In a 5:1 planetary gearhead, 400 a year, this part collects 13 N m from three planets and delivers it to a hollow shaft with a 1:10 taper, 14 mm at its mouth and 20 mm long, with a 4 x 4 x 16 key and an M5 draw screw. Counting from the taper's large end toward the gears, the hollow shaft runs on to 8.5 mm with a 14.5 mm bore, a 15 mm shaft seal lies at 9 to 14 mm and two 6902 bearings (15 mm bore) at 15.5 to 22.5 and 23.8 to 30.8 mm, with a loose spacer between. The planets are 8 mm wide and 17.4 mm over their tips, with their middle at 44.1 mm and 13.5 mm from the axis; they run on 6 m6 x 18 pins between 0.5 mm washers, round a sun 12 mm over its tips and inside a ring gear of 42 mm, and a separate ring will tie the pins' free ends.

Each pin carries 13 / (3 x 0.0135) = 320 N. I turn carrier and output shaft as one piece of 42CrMo4, so no joint lies between planets and taper, and grind the journal and taper.

The head is 38 mm across, 2 mm clear of the ring gear all round. Three rooms of 19 mm for the planets and one of 17 mm for the sun are milled into it, and what remains is three posts. They stand 9.2 mm above the floor: the planet, two washers and 0.2 mm of play. The tie ring stops on them, so the play needs no setting.

The pins are pressed 6 mm deep onto the floors of their holes, with a 4 mm vent behind each. These holes are reamed together with the tie ring's, and a spot on one post marks how the ring goes back. A circlip groove at the front bearing holds the shaft endways.

CAD program (build123d, mm):

```python
"""Planet carrier: z runs toward the gears, and the taper's large end lies at z = -14."""

import math
from build123d import *

LEAD_IN, SMALL_LEAD_IN = 0.5, 0.3  # chamfers of bores, spigots and shaft ends
TAP_DRILL = {4: 3.3, 5: 4.2, 10: 8.5}
BEARINGS = {"6001": (12, 28, 8), "6804": (20, 32, 7), "6902": (15, 28, 7)}  # ISO 15: bore, outside, width
BORE_CLIP_SLOT = 1.3
SHAFT_CLIPS = {12: (11.5, 3.3, 1.8), 15: (14.3, 3.6, 2.2)}  # DIN 471: groove, lug, back
SHAFT_CLIP_SLOT = 1.1
OUTPUT_KEY = (4, 16, 3, 1.2)  # DIN 6885 A: width and height, length, depth in the shaft, depth in the hub; on a taper, at its large end
PULLEY_FACE = 34  # between the flanges
FLANGE_T = 1
PULLEY_W = PULLEY_FACE + 2 * FLANGE_T
DRIVE_BOX_W = 64
POCKET_W = 39
DRIVE_JOURNAL, DRIVE_SEAT, DRIVE_BEARING_W = BEARINGS["6804"]
DRIVE_SHAFT_L = POCKET_W + 2 * DRIVE_BEARING_W
DRIVE_FLOAT = 0.5  # the hollow shaft's end play each way, until the taper is drawn home
DRIVE_CLIP_Z = DRIVE_SHAFT_L / 2 + DRIVE_FLOAT
OUTPUT_D, TAPER, TAPER_L = 14, 1 / 10, 20  # the gearhead's output, a 1:10 taper as in DIN 1448
TAPER_Z = PULLEY_W / 2
PILOT_Z = DRIVE_CLIP_Z - DRIVE_BOX_W / 2
JOURNAL_D, SEAT_D, BEARING_W = BEARINGS["6902"]
JOURNAL_FIT = JOURNAL_D + 0.01  # k5
SEAL_Z = PILOT_Z
FRONT_BEARING_Z = 1.5
REAR_BEARING_Z = FRONT_BEARING_Z + BEARING_W + BORE_CLIP_SLOT
CHAMBER_Z = REAR_BEARING_Z + BEARING_W
SHOULDER_D = 18.5
MODULE = 0.6
SUN_TEETH, PLANET_TEETH, PLANETS = 18, 27, 3
ORBIT_R = MODULE * (SUN_TEETH + PLANET_TEETH) / 2
OUTPUT_TAPER_Z = TAPER_Z - DRIVE_BOX_W / 2
OUTPUT_END_Z, OUTPUT_KEY_Z = OUTPUT_TAPER_Z - TAPER_L, OUTPUT_TAPER_Z - TAPER_L / 2
OUTPUT_TIP_D = OUTPUT_D - TAPER * TAPER_L
OUTPUT_THREAD, OUTPUT_DRILL = 11, 13.5  # M5 in its end
CARRIER_D, CARRIER_Z, CARRIER_T = 38, 17.5, 8
PIN_HOLE = 5.98
PIN_Z, PIN_VENT = 19.5, 4  # the pins are pressed onto the floors of their holes
WASHER_T = 0.5
PLANET_W = 8
PLANET_PLAY = 0.1
PLANET_ROOM_D = 19  # between the posts
PLANET_Z = CARRIER_Z + CARRIER_T + WASHER_T + PLANET_PLAY
CARRIER_RING_Z = PLANET_Z + PLANET_W + PLANET_PLAY + WASHER_T
CARRIER_RING_ID = 17
MATCH_D, MATCH_R, MATCH_ANGLE = 1.5, 11, 180 / PLANETS  # carrier and ring are reamed as a pair: a spot on the ring goes over a spot on one post
ON = (Align.CENTER, Align.CENTER, Align.MIN)
UNDER = (Align.CENTER, Align.CENTER, Align.MAX)


def disc(d, z0, z1, mode=Mode.ADD):
    """A round step about z."""
    with Locations((0, 0, z0)):
        Cylinder(d / 2, z1 - z0, align=ON, mode=mode)


def bore(d, z0, z1):
    disc(d, z0, z1, Mode.SUBTRACT)


def cone(d0, d1, z0, z1, mode=Mode.ADD):
    """A taper about z, from d0 at z0 to d1 at z1."""
    with Locations((0, 0, z0)):
        Cone(d0 / 2, d1 / 2, z1 - z0, align=ON, mode=mode)


def neck(outer, inner, z0, z1):
    """A groove round a shaft."""
    with BuildSketch(Plane.XY.offset(z0), mode=Mode.PRIVATE) as ring:
        Circle(outer / 2 + 1)
        Circle(inner / 2, mode=Mode.SUBTRACT)
    extrude(ring.sketch, amount=z1 - z0, mode=Mode.SUBTRACT)


def rims(part, *places):
    """The round edges about z at these (diameter, z)."""
    return [e for e in part.edges().filter_by(GeomType.CIRCLE) for d, z in places
            if abs(2 * e.radius - d) < 1e-3 and (e.arc_center - Vector(0, 0, z)).length < 1e-3]


def polar(r, angle):
    return r * math.cos(angle), r * math.sin(angle)


def shaft_keyway(shaft_d, key, z, side):
    """A closed keyway on the +x or -x side of a shaft."""
    with BuildSketch(Plane((side * (shaft_d / 2 - key[2]), 0, z), (0, 0, 1), (side, 0, 0)), mode=Mode.PRIVATE) as way:
        SlotOverall(key[1], key[0])
    extrude(way.sketch, amount=key[0], dir=(side, 0, 0), mode=Mode.SUBTRACT)


def match_mark(z):
    """A 90 degree spot in the face at z, in line with the carrier's first post."""
    with Locations((*polar(MATCH_R, math.radians(MATCH_ANGLE)), z)):
        Cone(0, MATCH_D / 2, MATCH_D / 2, align=UNDER, mode=Mode.SUBTRACT)


floor = CARRIER_Z + CARRIER_T
with BuildPart() as carrier:
    cone(OUTPUT_TIP_D, OUTPUT_D, OUTPUT_END_Z, OUTPUT_TAPER_Z)
    disc(OUTPUT_D, OUTPUT_TAPER_Z, SEAL_Z)
    disc(JOURNAL_FIT, SEAL_Z, CHAMBER_Z)
    disc(SHOULDER_D, CHAMBER_Z, CARRIER_Z)
    disc(CARRIER_D, CARRIER_Z, CARRIER_RING_Z)
    chamfer(rims(carrier, (OUTPUT_TIP_D, OUTPUT_END_Z), (CARRIER_D, CARRIER_Z)), LEAD_IN)
    chamfer(rims(carrier, (JOURNAL_FIT, SEAL_Z)), SMALL_LEAD_IN)
    neck(JOURNAL_D, SHAFT_CLIPS[JOURNAL_D][0], FRONT_BEARING_Z - SHAFT_CLIP_SLOT, FRONT_BEARING_Z)
    shaft_keyway(OUTPUT_D, OUTPUT_KEY, OUTPUT_KEY_Z, 1)
    bore(5, OUTPUT_END_Z, OUTPUT_END_Z + OUTPUT_THREAD)  # M5
    bore(TAP_DRILL[5], OUTPUT_END_Z, OUTPUT_END_Z + OUTPUT_DRILL)
    bore(CARRIER_RING_ID, floor, CARRIER_RING_Z)  # the rooms of sun and planets leave three posts
    with PolarLocations(ORBIT_R, PLANETS):
        bore(PLANET_ROOM_D, floor, CARRIER_RING_Z)
        bore(PIN_HOLE, PIN_Z, floor)
        bore(PIN_VENT, CARRIER_Z, PIN_Z)
    match_mark(CARRIER_RING_Z)

result = carrier.part
```
